This is the fixed arm of a spot welding gun: it carries the lower electrode, its current (10 kA at 10% duty) and its cooling water. Distances are behind the electrode's axis, heights below the transformer's terminal. That terminal, 40 mm wide, faces down from 172 to 268 mm, with tapped M12 holes at 186, 218 and 250. Four stays from the gun's side plates, which are 160 mm apart, hold the arm with 20 mm spigots, from both sides, at (105, 23) and (100, 71).

The electrode's holder has an M14 × 1.5 thread, and its shoulder sits at 486, facing up; under the shoulder a 12 × 2 mm O-ring seals, and a 5 mm water tube stands inside the holder. The electrodes press with 4.7 kN. Sheet must reach 55 mm behind the axis. Water at 3 bar comes and goes by two M10 × 1 hose nipples. 1,500 a year, in lots of some tens with differing outlines.

Force and current take the same path, so one piece of CuCr1Zr copper does both. Outlines differ by lot, so it is plasma-cut from 31.75 mm plate, and of its edges only the contact faces are milled.

The upright is about 70 to 83 mm wide and stands about 65 mm behind the electrode. Near its foot, 4.7 kN at 100 mm bends it with about 20 MPa. The foot is the weak place. It is 28 mm high, and where its 12 mm fillet begins, 54 mm from the electrode, the stress is about 64 MPa, well below what this copper bears.

The stays take the bending as a couple: 470 N·m over 48 mm is about 10 kN on each pair, which spares the transformer's terminal.

Drilling water ways round the corner would need long crossing holes and plugs. Instead a 6 × 6 mm channel is milled in each flank, one for flow and one for return, and closed with a soldered strip.

The model, in CadQuery:

```python
"""Gun arm. x runs to the rear, from 80 behind the electrode's axis; z runs up, from 385 above the transformer's terminal."""

import cadquery as cq

TAP_DRILL = {3: 2.5, 4: 3.3, 5: 4.2, 6: 5, 8: 6.8, 10: 8.5, 12: 10.2, 14: 12.5, 16: 14, 20: 17.5, 33: 31, 36: 34}
CLEARANCE = {3: 3.2, 4: 4.5, 5: 5.5, 6: 6.6, 8: 9, 10: 11, 12: 13.5, 16: 17.5, 20: 22}

ELECTRODE_X = -80
FOOT_SEAT, FOOT_Z, FOOT_SOLE, GUN_ARM = -871, -880, -908, 31.75
SECONDARY_Z = -385

STAYS = [(25, -408), (20, -456)]
STAY_SPIGOT = 20
GUN_ARM_BOLTS = [(106, 0), (138, 0), (170, 0)]
GUN_ARM_GRIP = 52


def drilled(face, d, depth, tap=0, tap_depth=0):
    """Drilled from a face whose z points out of the metal."""
    mouth = [(tap / 2, 0), (tap / 2, -tap_depth), (d / 2, -tap_depth)] if tap else [(d / 2, 0)]
    cutter = (
        cq.Workplane("XZ")
        .polyline([(0, 0), *mouth, (d / 2, -depth), (0, -depth - 0.3 * d)])
        .close()
        .revolve(360, (0, 0), (0, 1))
    )
    return cq.Workplane(obj=cutter.val().moved(cq.Location(face)))


def port(face, depth):
    """M10 x 1, for the taper thread of a grease plug or a hose nipple (DIN 3852)."""
    return drilled(face, 9, depth, 10, 12)


WATER_WAY = 4
WATER_TUBE_D = 5
HOLDER_THREAD = 14
RETURN_DEPTH, TUBE_SEAT, INLET_DEPTH = 21.5, 28.5, 30.5  # under a holder's shoulder


def holder_socket(face):
    """The O-ring's bore; the holder's thread, under which the water comes back; the water tube's seat; and the way in."""
    return [
        drilled(face, 15, 2.7),
        drilled(face, TAP_DRILL[HOLDER_THREAD], RETURN_DEPTH + 1.2, HOLDER_THREAD, 20.3),
        drilled(face, WATER_TUBE_D + 0.1, TUBE_SEAT + 0.5),
        drilled(face, WATER_WAY, INLET_DEPTH + 1.5),
    ]


ARM_BACK = 62
CHANNEL_X = 25
CHANNEL_WIDTH = 6
CHANNEL_DEPTH = 6
CHANNEL_BEND = 14
CHANNELS = [(-1, -490, FOOT_SEAT - INLET_DEPTH), (1, -520, FOOT_SEAT - RETURN_DEPTH)]  # flank, z of its two ends
GUN_ARM_TOOLING = [(2, -495), (0, -650), (0, -850)]  # it is screwed down through these
GUN_ARM_PAD = SECONDARY_Z - GUN_ARM_GRIP
NOSE, HEEL = ELECTRODE_X - 16, ELECTRODE_X + 14

# corners of the side view: x, z, radius
GUN_ARM_OUTLINE = [
    (185, SECONDARY_Z, 0),
    (185, GUN_ARM_PAD, 0),
    (ARM_BACK, GUN_ARM_PAD, 30),
    (ARM_BACK, -540, 0),
    (54, FOOT_SOLE, 8),
    (NOSE, FOOT_SOLE, 4),
    (NOSE, FOOT_SEAT, 0),
    (HEEL, FOOT_SEAT, 0),
    (HEEL + 12, FOOT_Z, 10),
    (-14, FOOT_Z, 12),
    (-22, SECONDARY_Z, 50),
]


def channel(side, top, low):
    """A water channel, milled into one flank."""
    half = CHANNEL_WIDTH / 2
    bend_x, bend_z = CHANNEL_X - CHANNEL_BEND, low + CHANNEL_BEND
    return (
        cq.Workplane("XZ", origin=(0, side * GUN_ARM / 2, 0))
        .moveTo(CHANNEL_X - half, top)
        .threePointArc((CHANNEL_X, top + half), (CHANNEL_X + half, top))
        .lineTo(CHANNEL_X + half, bend_z)
        .tangentArcPoint((bend_x, low - half), relative=False)
        .lineTo(ELECTRODE_X, low - half)
        .threePointArc((ELECTRODE_X - half, low), (ELECTRODE_X, low + half))
        .lineTo(bend_x, low + half)
        .tangentArcPoint((CHANNEL_X - half, bend_z), relative=False)
        .close()
        .extrude(side * CHANNEL_DEPTH)
    )


arm = (
    cq.Workplane("XZ", origin=(0, GUN_ARM / 2, 0))
    .polyline([(x, z) for x, z, _ in GUN_ARM_OUTLINE])
    .close()
    .extrude(GUN_ARM)
)
for x, z, radius in GUN_ARM_OUTLINE:
    if radius:
        arm = arm.edges(cq.selectors.NearestToPointSelector((x, 0, z))).fillet(radius)

flank = cq.Workplane("XZ", origin=(0, -GUN_ARM / 2, 0))
terminal = cq.Workplane("XY", origin=(0, 0, SECONDARY_Z))
arm = (
    arm.copyWorkplane(flank)
    .pushPoints(GUN_ARM_TOOLING)
    .hole(6.6)
    .copyWorkplane(flank)
    .pushPoints(STAYS)
    .hole(STAY_SPIGOT)
    .copyWorkplane(terminal)
    .pushPoints(GUN_ARM_BOLTS)
    .hole(CLEARANCE[12])
)

for side, top, low in CHANNELS:
    arm = arm.cut(channel(side, top, low))
    arm = arm.cut(port(cq.Plane((ARM_BACK, 0, top), (0, 1, 0), (1, 0, 0)), ARM_BACK - CHANNEL_X + 3))
    floor = GUN_ARM / 2 - CHANNEL_DEPTH
    for x, z in ((CHANNEL_X, top), (ELECTRODE_X, low)):
        face = cq.Plane((x, side * floor, z), (1, 0, 0), (0, side, 0))
        arm = arm.cut(drilled(face, WATER_WAY, floor - 3 * (side > 0)))

for cutter in holder_socket(cq.Plane((ELECTRODE_X, 0, FOOT_SEAT), (1, 0, 0), (0, 0, 1))):
    arm = arm.cut(cutter)

result = arm
```
